- This upright holds the lift of a bench soldering machine: a ball rail that guides the hot iron, and the air cylinder above it.
- Datum: the rail's seat, on the rail's centre line, at the base's top face.
- Base: 15 mm plate with a cross slot 48 × 6.6 mm, centred 8.5 mm behind the seat; screws come from below.
- Rail: 15 mm wide, 120 mm long, lower end at height 55. M3 screws at heights 75, 115 and 155. It must stand upright without measuring.
- Cylinder: 40 mm wide, on a 7 mm spacer whose underside is at height 194 and top at 230. Two M4 screws, 17 mm apart, at height 202.
- An M5 screw at height 44 catches the carriage if it comes loose.
- Worst load, in a jam: 158 N upwards, 78 mm in front of the seat and 48 mm to the left.
- 300 a year, indoors, in flux fumes.

The rail needs a straight edge to lie against, and the spacer a ledge to stand on. One raised strip does both. It is 1.5 mm high, runs along the rail's right flank and ends at height 194, where the spacer rests on it.

The column is milled from 40 × 20 mm aluminium 6061 bar and anodised against the fumes. Beside the strip 18.5 mm of thickness remains, and the height of 230 mm backs the whole spacer.

In a jam the load acts 87 mm in front of the column's middle: 158 N × 87 mm = 13.7 Nm. With the sideways part this gives about 8 MPa across the M5 hole, far below what the alloy bears.

The foot matters more. The column tips about its rear edge, only 10 mm behind the screws, so the two screws together see about 1,500 N. Two M6 threads, 16 mm deep and 24 mm apart, take that and still leave room to shift in the slot.

The stop at height 44 is an M5 × 20 screw on a sleeve 10 mm long. It sits on the rail's centre line, where the carriage has a channel 15 mm wide and 10 mm deep. The head is 8.5 mm wide and 5 mm high, so that of an M5 × 10 screwed down on the seat would slip through. On the sleeve it stands 10 to 15 mm off the seat, in the carriage's way, with 10 mm of thread in the column.

The strip has no holes, as nothing in this machine is screwed to it.

CAD program (CadQuery, mm):

```python
"""Column."""

import cadquery as cq

PITCH = {3: 0.5, 4: 0.7, 5: 0.8, 6: 1, 8: 1.25, 28: 1}
COLUMN_W, COLUMN_T, COLUMN_H, SHOULDER, COLUMN_PITCH = 40, 20, 230, 1.5, 24
COLUMN_MID = COLUMN_T / 2 - SHOULDER
RAIL_W = 15
RAIL_Z = 55
RAIL_HOLES = (20, 60, 100)
END_STOP_Z = 44
CYL_Z = 194
CYL_BOLT_PITCH = 17
CYL_BOLT_Z = 8


def tapped(body, face, points, m, depth):
    body = body.copyWorkplane(face).pushPoints(points).hole(m, depth)
    return body.copyWorkplane(face).pushPoints(points).hole(m - PITCH[m], depth + 3 * PITCH[m])


def span(size, middle=0):
    return middle - size / 2, middle + size / 2


front = cq.Workplane("XZ")
foot = cq.Workplane(cq.Plane(origin=(0, COLUMN_MID, 0), xDir=(1, 0, 0), normal=(0, 0, -1)))

column = cq.Workplane("XY").box(COLUMN_W, COLUMN_T - SHOULDER, COLUMN_H, centered=(True, False, False))
column = column.union(  # lines up the rail and bears the cylinder's spacer
    cq.Workplane("XY", origin=(RAIL_W / 2, -SHOULDER, 0))
    .box((COLUMN_W - RAIL_W) / 2, SHOULDER, CYL_Z, centered=False)
)
column = tapped(column, front, [(0, RAIL_Z + z) for z in RAIL_HOLES], 3, 8)
column = tapped(column, front, [(0, END_STOP_Z)], 5, 12)  # takes an M5 x 20 on a 10 mm long sleeve
column = tapped(column, front, [(x, CYL_Z + CYL_BOLT_Z) for x in span(CYL_BOLT_PITCH)], 4, 13)
column = tapped(column, foot, [(x, 0) for x in span(COLUMN_PITCH)], 6, 16)

result = column
```
